A small toothed belt pulley needs a side guide at each end to keep its belt on. There are two per robot, so 1,000 a year.

Datum: the end of the pulley's toothed face, measured outward along the axis.
- The pulley is Ø29.8 over its teeth. Its face is 11 mm wide for a 9 mm belt.
- The belt's back stands 1.25 mm above the teeth.
- Beyond the face the pulley has a Ø22.02 seat, 1.5 mm long. Its edge will be punched outward to hold the guide.

The belt may drift against either guide and must not climb it or catch on its edge. The pulley turns at up to 5,000 rpm, both ways, in a closed, dry housing.

The belt only leans lightly on this ring, so a thin one of 6061 will do. It is 1.2 mm thick, which leaves 0.3 mm of the pulley's seat standing proud to be punched over it.

The outside is Ø33.8. That is 2 mm above the teeth all round, and 0.75 mm above the belt's back, so the belt can't ride over. On the belt's side the rim is bevelled from Ø31.8, over 0.4 mm, to lead a drifting belt back in.

The Ø22 bore is a light press on the seat, and the staking does the holding. Each ring is bevelled, bored and parted off from bar in one run, then tumbled, because a burr on the rim would cut the belt.

CAD program (FreeCAD, mm):

```python
"""Lift flange."""

import math
import FreeCAD as App
import Part
from FreeCAD import Vector

BELT_PITCH = 3
PITCH_LINE = 0.38
LIFT_BELT = dict(length=384, width=9, small=32, large=48, z=84)
ROLL_BELT = dict(length=375, width=15, small=20, large=80, z=21)
FLANGE_T = 1.2
FLANGE_RISE = 2
FLANGE_SEAT = {LIFT_BELT["small"]: 22, ROLL_BELT["small"]: 14.5}


def pitch_r(teeth):
    return teeth * BELT_PITCH / math.pi / 2


def tip_r(teeth):
    return round(pitch_r(teeth) - PITCH_LINE, 2)


def chamfered(section):
    """A turned piece's corners (diameter, z) as points on the XZ plane; a third number chamfers that corner."""
    points = [Vector(corner[0] / 2, 0, corner[1]) for corner in section]
    outline = []
    for k, (point, corner) in enumerate(zip(points, section)):
        if len(corner) > 2:
            for j in (k - 1, k + 1):
                direction = points[j % len(points)] - point
                direction.normalize()
                outline.append(point + direction * corner[2])
        else:
            outline.append(point)
    return outline


def turned(section):
    """Revolves a half section about z."""
    outline = chamfered(section)
    half = Part.Face(Part.makePolygon(outline + [outline[0]]))
    return half.revolve(Vector(0, 0, 0), Vector(0, 0, 1), 360)


def pulley_flange(teeth):
    """The section of a flange; its rim is bevelled to lead the belt in."""
    tip, rim = 2 * tip_r(teeth), 2 * (tip_r(teeth) + FLANGE_RISE)
    return [(FLANGE_SEAT[teeth], 0, 0.2), (tip + 2, 0), (rim, 0.4), (rim, FLANGE_T), (FLANGE_SEAT[teeth], FLANGE_T)]


flange = turned(pulley_flange(LIFT_BELT["small"]))

result = flange
Part.show(result)
```
